The lower end of a vertical milling ram is open, and chips thrown up from the cut must not reach the belt drive inside. The ram is a steel channel 260 wide and 120 deep with outer corners of radius 20 at its back, and on its closed front stand two solid bars 40 wide and 30 thick, their middles 92.5 either side of the ram's middle; guide rails sit on the bars' front faces, and their carriages pass 5.5 in front of those faces. At the bottom of its stroke the ram's end stops 8 above the lid of a tool magazine; one of the lid's button heads, 2.75 high, passes under the ram 64.5 behind the bars' front faces. 25 machines are built a year.

Only 8 mm is free under the ram. A flat 2 mm sheet with low button heads takes about 5.5 at most, and there is no room for a useful rim folded down. The lid's screw head passes under the bare sheet with 3.25 to spare, 49.5 behind the sheet's own heads.

The sheet is DC01, laser cut and powder coated. It covers the full 260 and runs 148 deep, from the ram's back to 2 short of the bars' front faces, so it can't touch the passing carriages. Its corners have the ram's own radius of 20.

The channel's walls are thin at their ends, but the bars are solid, so both M6 screws go up into the bars. The remaining 135 hangs free under the channel. The sheet weighs 0.6 kg and sags by about 0.05 mm there, which chips won't find. The holes are 7.5, so the edges can be lined up with the ram.

The model, in CadQuery:

```python
"""Ram foot cover, drawn in the saddle's coordinates: the ram's back is at x = -382, the bars' front faces at x = -232, the ram's middle at y = 0 and its lower end at z = 1160."""

import cadquery as cq

SHEET = 2


def around(middle, size):
    return middle - size / 2, middle + size / 2


def mid(span):
    return (span[0] + span[1]) / 2


def extent(span):
    return abs(span[1] - span[0])


GUIDE_25_TOP = 40
BRIDGE_X = (-62, 138)
Y_BAR = (40, 60)
SADDLE_FACE = BRIDGE_X[0] - Y_BAR[1] - GUIDE_25_TOP
SADDLE_X = (SADDLE_FACE - 30, SADDLE_FACE)
Z_BAR = (40, 30)
RAM_WIDE = 260
RAM_Z = (1160, 2135)
RAM_WALL = 8
RAM_FACE = SADDLE_X[0] - GUIDE_25_TOP - Z_BAR[1]
RAM_X = (RAM_FACE - 120, RAM_FACE)
RAM_BEND = 12
RAM_FOOT_SCREWS = [(RAM_FACE + Z_BAR[1] / 2, y) for y in around(0, 185)]
COVER_X = (RAM_X[0], RAM_FACE + Z_BAR[1] - 2)

cover = (
    cq.Workplane("XY", origin=(mid(COVER_X), 0, RAM_Z[0] - SHEET))
    .rect(extent(COVER_X), RAM_WIDE)
    .extrude(SHEET)
    .edges("|Z")
    .fillet(RAM_BEND + RAM_WALL)
    .copyWorkplane(cq.Workplane("XY", origin=(0, 0, RAM_Z[0])))
    .pushPoints(RAM_FOOT_SCREWS)
    .hole(7.5)
)

result = cover
```
